- Keeps hands off an engine's silencer, clutch and belts, and lets hot air out to the left.
- Datum: mounting plate's top, below the crank axis at the engine's take-off face; y points away from the engine.
- Silencer: 110 mm diameter, x −185 to 185, at y = 75, z = 410. Its 34 mm tail pipe runs left to x = −289.
- Clutch: 148 mm diameter, z = 220, up to y = 85.
- The engine can be set from 15 mm lower to 25 mm higher; its cooling fins end at y = −55.
- M5 threads in the plate: x −279 and 233, y −20 and 140.
- A flat roof and a shelf at z = 326 are welded in later.
- Hood's left inner face: x = −315 at the plate, leaning inward 4.5°, with a window from y = −45. No hand may pass behind the shield there.
- ISO 13857; hot, wet; 40 a year.

Heat rules out plastic, so I fold 2 mm S235 into three walls, open toward the engine. They stand 484 mm apart outside and 515 mm high, which clears the silencer's top at 490 mm with the engine jacked fully up. An outward foot on each side takes the M5 screws.

The left wall faces the hood's window, so all the slots are there. They are 8 mm wide, and the silencer's end is 78 mm behind them; ISO 13857 asks 20 mm for a slot of that width. The tail pipe passes through an upright slot, 48 mm wide and 88 high, which leaves at least 7 mm round the pipe over the engine's whole 40 mm of adjustment. By itself the slot isn't safe: with the engine at either end of its travel, 88 − 34 − 7 = 47 mm stays open above or below the pipe, over the slot's full width. A hand passes through that, and ISO 13857 then asks 850 mm, where the silencer's end is only 78 mm behind. So I ask the engine installation's designer for a cover: a 2 mm plate of stainless steel 304, 60 mm wide and 140 high, centred on the pipe and welded to a 15 mm long collar that clamps on the pipe. It goes on after the shield, 2 mm outside the wall; 2 + 2 + 15 = 19 mm fits on the 24 mm of pipe that stand out there. It moves with the engine, and laps the slot by at least 6 mm at every setting: its ends lie 70 mm from the pipe's axis, and the slot's at most 88 − 24 = 64 mm. ISO 13857 asks only 2 mm behind a gap of up to 4 mm. The cover shuts none of the air slots. It gets hot, like the pipe's bare end, so I also ask for a hot-surface sign beside the hood's window. The engine mustn't run without the cover.

Another gap lies between the left wall's rear edge and the leaning hood. A lip there tapers from 32 mm at the bottom to 11 at the top, and keeps the gap under 20 mm.

CAD program (build123d, mm):

```python
"""Exhaust shield. The brief's datum lies at x = -190, y = 490, z = 0 here; the axes point the same way."""

import math
from build123d import *

CLEAR = {3: 3.4, 4: 4.5, 5: 5.5, 6: 6.6, 8: 9, 10: 11, 12: 13.5, 16: 17.5}  # ISO 273 medium
THIN = 2
STAND_Z = 850
TWIN_X = -190
SHIELD_X, SHIELD_Y, SHIELD_H, SHIELD_FOOT = (-455, 29), (440, 700), 515, 23
SHIELD_LIP_Z, SHIELD_LIP_W = (10, 410), (32, 11)  # a tapered lip shuts the way from the hood's window round the shield's rear edge
SHIELD_SCREWS = [(x, y) for x in (SHIELD_X[0] - 14, SHIELD_X[1] + 14) for y in (470, 630)]
TWIN_AT = (TWIN_X, 490, 1070)
JACK_TRAVEL = (-15, 25)  # down to fit the belts, up to tension them
SILENCER_AT = (75, 190)
ADD = Mode.ADD
CUT = Mode.SUBTRACT
UP = (0, 0, 1)
RIGHT = (1, 0, 0)
FORE = (0, 1, 0)


def polar(r, angle):
    return r * math.cos(math.radians(angle)), r * math.sin(math.radians(angle))


def about(centre, spots):
    return [(centre[0] + u, centre[1] + v) for u, v in spots]


def sketch_plane(axis, at):
    """Square to x the sketch is in y, z; square to y in x, z; square to z in x, y."""
    return {"x": Plane.YZ.offset(at), "y": Plane.XZ.offset(-at), "z": Plane.XY.offset(at)}[axis]


def push(sketch, axis, a, b, mode):
    extrude(sketch, amount=b - a, dir={"x": RIGHT, "y": FORE, "z": UP}[axis], mode=mode)


def outline(corners):
    """A face from corners (u, v) or (u, v, radius)."""
    points, turns = [Vector(*c[:2]) for c in corners], []
    for k, p in enumerate(points):
        a, b = (points[k - 1] - p).normalized(), (points[(k + 1) % len(points)] - p).normalized()
        r, half = (corners[k][2] if len(corners[k]) > 2 else 0), math.radians(a.get_angle(b)) / 2
        turns.append((p + a * (r / math.tan(half)), p + (a + b).normalized() * (r / math.sin(half) - r),
                      p + b * (r / math.tan(half))) if r else (p,))
    with BuildSketch() as face:
        with BuildLine():
            for turn, following in zip(turns, turns[1:] + turns[:1]):
                if len(turn) == 3:
                    ThreePointArc(*turn)
                if (following[0] - turn[-1]).length > 1e-6:
                    Line(turn[-1], following[0])
        make_face()
    return face.sketch


def loop(a, ra, b, rb):
    """A face round two circles, as a belt lies."""
    way = math.degrees(math.atan2(b[1] - a[1], b[0] - a[0]))
    spread = math.degrees(math.acos((ra - rb) / math.dist(a, b)))
    first = about(a, [polar(ra, way + turn) for turn in (spread, 180, -spread)])
    second = about(b, [polar(rb, way + turn) for turn in (-spread, 0, spread)])
    with BuildSketch() as face:
        with BuildLine():
            ThreePointArc(*first)
            Line(first[2], second[0])
            ThreePointArc(*second)
            Line(second[2], first[0])
        make_face()
    return face.sketch


def prism(axis, a, b, shape, mode=ADD):
    """Extrudes a face, or a list of corners, from a to b."""
    face = outline(shape) if isinstance(shape, list) else shape
    with BuildSketch(sketch_plane(axis, a)) as sketch:
        add(face)
    push(sketch.sketch, axis, a, b, mode)


def rods(axis, a, b, d, spots=((0, 0),), mode=ADD):
    with BuildSketch(sketch_plane(axis, a)) as sketch:
        with Locations(*spots):
            Circle(d / 2)
    push(sketch.sketch, axis, a, b, mode)


def holes(axis, a, b, d, spots=((0, 0),)):
    rods(axis, a, b, d, spots, CUT)


def fold(axis, a, b, path, t, r):
    """Bent sheet: path is one face, the thickness lies to its left, r is the inside radius unless a corner has its own."""
    points = [Vector(*p[:2]) for p in path]
    ways = [(q - p).normalized() for p, q in zip(points, points[1:])]
    near, far = [], []
    for k, p in enumerate(points):
        before, after = ways[max(k - 1, 0)], ways[min(k, len(ways) - 1)]
        q = p + Vector(UP).cross(before + after) * (t / (1 + before.dot(after)))
        inside, left = (path[k][2] if len(path[k]) > 2 else r), before.cross(after).Z > 0
        bent = 0 < k < len(ways)
        near.append((p.X, p.Y, (inside + t * left) * bent))
        far.append((q.X, q.Y, (inside + t * (not left)) * bent))
    prism(axis, a, b, near + far[::-1])


(left, right), (rear, front) = SHIELD_X, SHIELD_Y
(foot, top), (wide, narrow), lip = SHIELD_LIP_Z, SHIELD_LIP_W, rear - 2
pipe_y, pipe_z = TWIN_AT[1] + SILENCER_AT[0], TWIN_AT[2] + SILENCER_AT[1] - STAND_Z
columns = range(rear + 17, front - 20, 12)
slots = [(y, z, z + 90) for y in columns for z in (126, 226)] + [(y, 355, 495) for y in columns if abs(y - pipe_y) > 35]
with BuildPart() as part:
    fold("z", 5, SHIELD_H, [(right, rear), (right, front), (left, front), (left, rear)], THIN, 2)
    fold("y", rear + 10, front - 20, [(right - THIN, 20), (right - THIN, 0), (right + SHIELD_FOOT, 0)], THIN, 2)
    fold("y", rear + 10, front - 20, [(left - SHIELD_FOOT, 0), (left + THIN, 0), (left + THIN, 20)], THIN, 2)
    fold("z", foot, top, [(left, rear + 10), (left, lip), (left - wide, lip)], THIN, 2)
    prism("y", lip - THIN, lip, [(left - wide, foot), (left - narrow, top), (left - wide, top)], CUT)
    with BuildSketch(sketch_plane("x", left)) as openings:
        for y, low, high in slots:
            with Locations((y, (low + high) / 2)):
                SlotOverall(high - low, 8, rotation=90)
        add(loop((pipe_y, pipe_z + JACK_TRAVEL[0]), 24, (pipe_y, pipe_z + JACK_TRAVEL[1]), 24))  # a cover clamped on the tail pipe shuts it
    push(openings.sketch, "x", left, left + THIN, CUT)
    holes("z", 0, THIN, CLEAR[5], SHIELD_SCREWS)

result = part.part
```
